Six spring latches hold the removable front cover of a wall-mounted motor drive in a hosed-down hall; at each, this part is pushed and turned 90 degrees with a flat screwdriver, and must show whether it is locked. Measured from the seat of its spring (10 mm outside, 7.6 mm bore; 9.9 mm long with 41 N when locked, solid at 6 mm), the cover's surface lies 14 mm outward round a well over 12.5 mm wide, while a rubber lip of 5.6 mm bore and then a 6.3 mm hole in the cover lie inward. A 2.5 x 12 mm cross pin, upright when free and level when locked, rests against a cam's detent 10.1 mm inward of the seat and must go 1 mm deeper to pass the crests; 12,000 latches are made a year.

Water reaches this stud at every hosing, so it is stainless steel 304. The 6 mm shank stretches the sealing lip by 0.4 mm and runs freely in the 6.3 mm hole. Strength is no issue: beside the pin's hole about 14 mm² carry 41 N, or 3 MPa.

The 12 mm head covers the spring and ends 0.6 mm under the cover's surface. Its 2 mm screwdriver slot runs parallel to the cross hole, so it lies level when the pin is locked. A 7 mm shoulder inside the spring meets the seat after a 2 mm push. By then the pin is 1 mm past the crests, and the spring is still 7.9 mm long, clear of its solid 6 mm.

Head and shoulder take about 700 mm³, which is 25 mm of 6 mm wire. Four diameters would buckle in one blow, so the stud is cold headed in two, then slotted, cross drilled and reamed.

The part in build123d (millimetres):

```python
"""Latch stud. Slot and cross pin lie level when it is locked. The shoulder ends the push.

The origin is the middle of the head's outer face, 13.4 outward of the spring's seat when locked; Z points outward.
Depths such as STUD_TOP and SPRING_SEAT count outward from the wall.
"""

import math
from build123d import *

SHEET = 1.5
RIM = 290
COVER_WALL = 3
LATCH_SEAT = RIM + COVER_WALL
STUD_TOP, STUD_HEAD, STUD_HEAD_HEIGHT, STUD_EDGE, STUD_SLOT = 308, 12, 3.5, 0.6, (2, 1.8)
STUD_SHANK, STUD_SHOULDER, STUD_TIP, STUD_PUSH = 6, 7, 280, 2  # the shoulder is 0.6 under the spring's bore
CROSS_PIN = 2.5
CAM_HEIGHT = 5
CAM_DETENT = 1
PIN_D = RIM - SHEET - CAM_HEIGHT + CAM_DETENT - CROSS_PIN / 2
CUP_FLOOR = 1.6
SPRING_SEAT = LATCH_SEAT + CUP_FLOOR
ON_BASE, FROM_TOP = (Align.CENTER, Align.CENTER, Align.MIN), (Align.CENTER, Align.CENTER, Align.MAX)
CUT = Mode.SUBTRACT


def front(datum, d=None):
    """Sketch in (x, z) at depth d; it extrudes toward the viewer."""
    return Plane((-datum[0], -datum[1], 0 if d is None else d - datum[2]), x_dir=(1, 0, 0), z_dir=(0, 0, 1))


def bosses(datum, points, diameter, span, angle=0, mode=Mode.ADD):
    """Round bosses or bores that have their diameter at span[0], and widen by the angle on the way to span[1]."""
    height = abs(span[1] - span[0])
    radii = [diameter / 2, diameter / 2 + height * math.tan(math.radians(angle))]
    with Locations(front(datum, min(span))), Locations(*points):
        if angle:
            Cone(*(radii if span[1] > span[0] else radii[::-1]), height, align=ON_BASE, mode=mode)
        else:
            Cylinder(diameter / 2, height, align=ON_BASE, mode=mode)


datum, neck = (0, 0, STUD_TOP), STUD_TOP - STUD_HEAD_HEIGHT
with BuildPart() as stud:
    bosses(datum, [(0, 0)], STUD_HEAD, (neck, STUD_TOP))
    bosses(datum, [(0, 0)], STUD_SHOULDER, (SPRING_SEAT + STUD_PUSH, neck))
    bosses(datum, [(0, 0)], STUD_SHANK, (STUD_TIP, neck))
    rims = stud.edges().filter_by(GeomType.CIRCLE).sort_by(Axis.Z)
    chamfer([rims[0], rims[-1]], STUD_EDGE)
    Box(STUD_HEAD, *STUD_SLOT, align=FROM_TOP, mode=CUT)
    with Locations((0, 0, PIN_D - STUD_TOP)):
        Cylinder(CROSS_PIN / 2, STUD_HEAD, rotation=(0, 90, 0), mode=CUT)

result = stud.part
```
